Wallpaper seams and vinyl film are pressed down by this wheel, the working part of a one-handed roller. Positions are from the middle of its axle.

- It turns on a fixed, greased steel tube, 8 mm in diameter.
- Flat steel stops, 11.2 mm across, stand 24 mm to each side. Total end play: 0.5 to 2 mm.
- The arms beside it end in round eyes of 8.5 mm radius, which must stay at least 5 mm off the work.
- The frame behind leaves a radius of 24 mm free.
- It presses a strip at least 40 mm wide and must not mark paper or film.
- Load: 100 N, at times all on one end; 150 N now and then.
- Rolling drag under 100 N: 15 N at most.
- It meets wet paste and is wiped with water.
- Yearly need: 100,000.

To press without marking, the tread has to give a little and have no mould line. I cut the wheel from cast polyurethane tube of 85 Shore A: the tube's own skin is the tread and its own hole the bore. A solid moulding with a wall of nearly 13 mm would cool slowly and sink.

The diameter is 34 mm. That puts the tread 8.5 mm beyond the eyes and keeps the drag low: with an assumed friction coefficient of 0.4, it is 0.4 × 100 × 4.2/17 = 10 N. A larger wheel would roll more easily but weigh more.

At 46.5 mm wide, it has 1.5 mm of play between the stops. The edges are rounded by 0.5 mm so that they don't cut a line into the film, and 45.5 mm of flat tread is left. The bore is 8.4 mm, 0.4 mm over the tube, which leaves room for grease.

The part in FreeCAD (millimetres):

```python
"""Wheel."""

import FreeCAD as App
import Part
from FreeCAD import Vector

WHEEL_D, WHEEL_W, WHEEL_EDGE = 34, 46.5, 0.5
BORE_D = 8.4  # runs on the greased sleeve

base = Vector(0, 0, -WHEEL_W / 2)

wheel = Part.makeCylinder(WHEEL_D / 2, WHEEL_W, base)
rims = [e for e in wheel.Edges if isinstance(e.Curve, Part.Circle)]
wheel = wheel.makeFillet(WHEEL_EDGE, rims)
wheel = wheel.cut(Part.makeCylinder(BORE_D / 2, WHEEL_W, base))

result = wheel
Part.show(result)
```
